To notice that a mower has been lifted, this arm rests on the lawn by its own weight and keeps a switch pressed until the ground falls about 26 mm away; one is made a year. It swings on a 4 mm pin that lies along the way of travel, 49 mm above level ground and 12 mm under the floor, between lugs 25 mm apart. The plunger points at the pin from behind, at its height, with its tip 15 mm away when pressed, and the switch opens once the plunger has come out about 1.4 mm. The mower drives both ways over wet grass, a caught arm may see 130 N, and a wall stands 35 mm to one side of its middle.

Weight is the only spring here, so the arm is printed solid in ASA, flat top down, and comes to about 46 g. The shoe sits 100 mm from the hinge. It is a cone with 45° flanks and a 10 mm tip radius, so it rides over tufts in either direction. At 24 mm radius it clears the wall by 11 mm.

Behind the hinge is a cam of 15 mm radius. It stays round through level ground and all upward swing, then falls 2.5 mm over 28°. The 1.4 mm that opens the switch comes partly from this fall and partly from play in the 4.5 mm bore, which also keeps the hinge free when dirty. The floor stops the arm at both ends, so the switch takes no blow.

The arm is 24 x 6 mm. A catch bends it, 80 mm from the shoe, with 130 x 80/576 = 18 MPa, along the printed layers.

CAD program (build123d, mm):

```python
"""Feeler arm."""

from math import cos, radians, sin
from build123d import *

FEELER_L = 100
FEELER_W = 24
FEELER_T = 6
FEELER_TOP = 8
FEELER_GUSSET = 20
SHOE_R, SHOE_H, SHOE_TIP_R, SHOE_FLANK = 24, 26, 10, 45
CAM_R, CAM_FALL, CAM_HEEL, CAM_DWELL, CAM_RAMP = 15, 2.5, 8, 22, 28  # heel, dwell and ramp in degrees
FEELER_BORE = 4.5
SHOE_DROP = SHOE_H - SHOE_TIP_R - FEELER_TOP
UP = (0, 0, 1)


def polar(r, angle):
    return r * cos(radians(angle)), r * sin(radians(angle))


under = FEELER_TOP - FEELER_T
heel, crest, foot = polar(CAM_R, 180 - CAM_HEEL), polar(CAM_R, 180 + CAM_DWELL), polar(CAM_R - CAM_FALL, 180 + CAM_DWELL + CAM_RAMP)
with BuildPart() as arm:
    with BuildSketch(Plane.XZ):
        with BuildLine():
            Polyline(foot, (FEELER_GUSSET, under), (FEELER_L, under), (FEELER_L, FEELER_TOP), (-FEELER_TOP, FEELER_TOP), heel)
            ThreePointArc(heel, (-CAM_R, 0), crest)
            ThreePointArc(crest, polar(CAM_R - CAM_FALL / 2, 180 + CAM_DWELL + CAM_RAMP / 2), foot)
        make_face()
        Circle(FEELER_BORE / 2, mode=Mode.SUBTRACT)
    extrude(amount=FEELER_W / 2, both=True)
    with BuildSketch(Plane.XZ):  # the shoe is a cone, so it rides up whichever way the mower moves
        with BuildLine():
            tip = CenterArc((FEELER_L, -SHOE_DROP), SHOE_TIP_R, -90, SHOE_FLANK)
            Polyline(tip @ 1, (FEELER_L + SHOE_R, under), (FEELER_L + SHOE_R, FEELER_TOP), (FEELER_L, FEELER_TOP), tip @ 0)
        make_face()
    revolve(axis=Axis((FEELER_L, 0, 0), UP))

result = arm.part
```
